The lifting mast of a gantry is a square steel tube, 140 mm across with 12 mm outside corners, open at its upper end. Cables and electronics below must be kept clear of falling metal dust. The same end must also carry a small grease distributor for the rack on the mast's back.

Positions are from the mast's centre, x to the side and y to the back.

- The distributor is 30 × 60 mm, 20 mm thick and weighs 0.3 kg. It hangs outside the tube, level with its upper end, centred at x = 48, y = 108, with the long side along y.
- It is held from below by two M6 × 30 screws at y = 86 and 130.
- Grease fittings on the distributor must stay reachable from the side and from below.
- Nothing may stand up above this part, as the mast passes close under pipework.
- Yearly need: 12.

Lid and bracket can be one flat plate. It covers the tube and runs on 75 mm behind it, to y = 145, which roofs the distributor with 7 mm to spare. Its width of 140 mm and its 12 mm corners follow the tube, so the weld runs round evenly.

The material is 12 mm S235, laser-cut, then drilled and tapped. The screws set the thickness. After the 20 mm distributor, 10 mm of each M6 screw are left, so the thread is fully used and the tip stays inside the plate. The top is therefore flat, with nothing to catch on pipework.

The load itself is trivial: 0.3 kg on a short overhang. The distributor hangs free on all its sides and below, so its fittings stay in reach.

The model, in build123d:

```python
"""Mast top."""

from build123d import *

def grid(us, vs):
    return [(u, v) for u in us for v in vs]


def both(value, middle=0):
    return middle - value, middle + value


MAST = 140
MAST_WALL = 6
GREASE_SCREWS = grid([0], both(22))
MAST_TOP_T = 12
MAST_GREASE, MAST_TOP_BACK = (48, 108), 145


def around(centres, points):
    return [(x + u, y + v) for x, y in centres for u, v in points]


def span(u0, u1, v0, v1, radius=0, mode=Mode.ADD):
    with Locations(((u0 + u1) / 2, (v0 + v1) / 2)):
        if radius:
            RectangleRounded(abs(u1 - u0), abs(v1 - v0), radius, mode=mode)
        else:
            Rectangle(abs(u1 - u0), abs(v1 - v0), mode=mode)


def circles(points, d):
    with Locations(*points):
        Circle(d / 2, mode=Mode.SUBTRACT)


with BuildPart() as part:
    with BuildSketch():
        span(*both(MAST / 2), -MAST / 2, MAST_TOP_BACK, 2 * MAST_WALL)
        circles(around([MAST_GREASE], GREASE_SCREWS), 6)
    extrude(amount=MAST_TOP_T)

result = part.part
```
